This part closes the magnetic circuit over three vertical limbs 460 mm apart and carries a peak flux of 0.052 Wb at 50 Hz with little loss. Each limb is a stack of sheets 210 mm thick, stepped on both sides of its middle: 210 mm wide out to 32 mm, then 195 to 50, 175 to 66, 155 to 78, 130 to 88, 100 to 97 and 60 to 105; the limbs' ends will be cut to suit. Two clamp studs in 17 mm insulating sleeves cross it at mid-height, 170 mm either side of the centre. An earth strap 30 mm wide and 0.5 mm thick is tucked 50 mm down between the sheets, 70 mm from the centre and 92 mm from the stack's middle. It works in hot oil, and 500 are built a year.

Loss is lowest where flux follows the rolling direction, so the yoke is made of grain-oriented strips laid lengthways, with the limbs' own seven widths. The gross section is 351 cm²; at 96% fill the flux density is 0.052 / 0.0337 = 1.54 T.

At the corners the grain must turn, so the ends are mitred at 45°. A V notch reaching mid-height takes the centre limb. The joints shift along the yoke in five steps of 5 mm, one every two sheets, so that they overlap instead of forming one straight gap. The program's solid shifts them only once a packet: sheets cut to it would all meet the limbs in one line over the middle 64 mm, so the shift must be set sheet by sheet when they are cut. The widest sheets are 1130 mm along their upper edge.

The stud holes are 18 mm, for the 17 mm sleeves. Beside them the flux density rises to about 1.73 T, which I accept for a clamp close to the centre limb. The sheets part round the earth strap in a 0.5 mm slit. Strips are cut, notched and punched from coil.

CAD program (FreeCAD, mm):

```python
"""Upper yoke, lying down: X runs along it, Y is its way up and Z goes through the stack.

Two sheets part round the earth strap; their parting is a slit here. The mitres shift every two sheets; the solid steps packet by packet
"""

import FreeCAD as App
import Part
from FreeCAD import Vector

PACKETS = [(210, 32), (195, 50), (175, 66), (155, 78), (130, 88), (100, 97), (60, 105)]
LIMB_PITCH = 460
MITRE_STEPS, MITRE_STEP = 5, 5
BEAM_H = 140
YOKE_STUD_Y = 170
YOKE_HOLE = 18
STRAP_X = 92
STRAP_Y = 70
STRAP_W = 30
STRAP_T = 0.5
STRAP_DROP = BEAM_H / 2


def outline(*corners, z=0):
    """A closed outline through corners (u, v)."""
    points = [Vector(u, v, z) for u, v in corners]
    return Part.Face(Part.makePolygon(points + points[:1]))


def stacked(sheet):
    """Packets on both sides of z = 0; sheet gives the corners for a half width, and for a shift at the mitres."""
    packets = []
    below = 0
    for k, (width, above) in enumerate(PACKETS):
        shift = (k % MITRE_STEPS - MITRE_STEPS // 2) * MITRE_STEP
        packets.append(outline(*sheet(width / 2, shift), z=below).extrude(Vector(0, 0, above - below)))
        below = above
    stack = packets[0].multiFuse(packets[1:])
    return stack.fuse(stack.mirror(Vector(0, 0, 0), Vector(0, 0, 1))).removeSplitter()


def make_lower_yoke():
    end = LIMB_PITCH
    yoke = stacked(lambda w, s: [(s - end - w, w), (s - end + w, -w), (s - w, -w), (s, 0), (s + w, -w), (s + end - w, -w), (s + end + w, w)])
    height = PACKETS[-1][1]
    for x in (-YOKE_STUD_Y, YOKE_STUD_Y):
        yoke = yoke.cut(Part.makeCylinder(YOKE_HOLE / 2, 2 * height + 2, Vector(x, 0, -height - 1)))
    return yoke


yoke = make_lower_yoke()
slit = Part.makeBox(STRAP_W, STRAP_DROP, STRAP_T, Vector(STRAP_Y - STRAP_W / 2, 0, -STRAP_X - STRAP_T))

result = yoke.cut(slit)
Part.show(result)
```
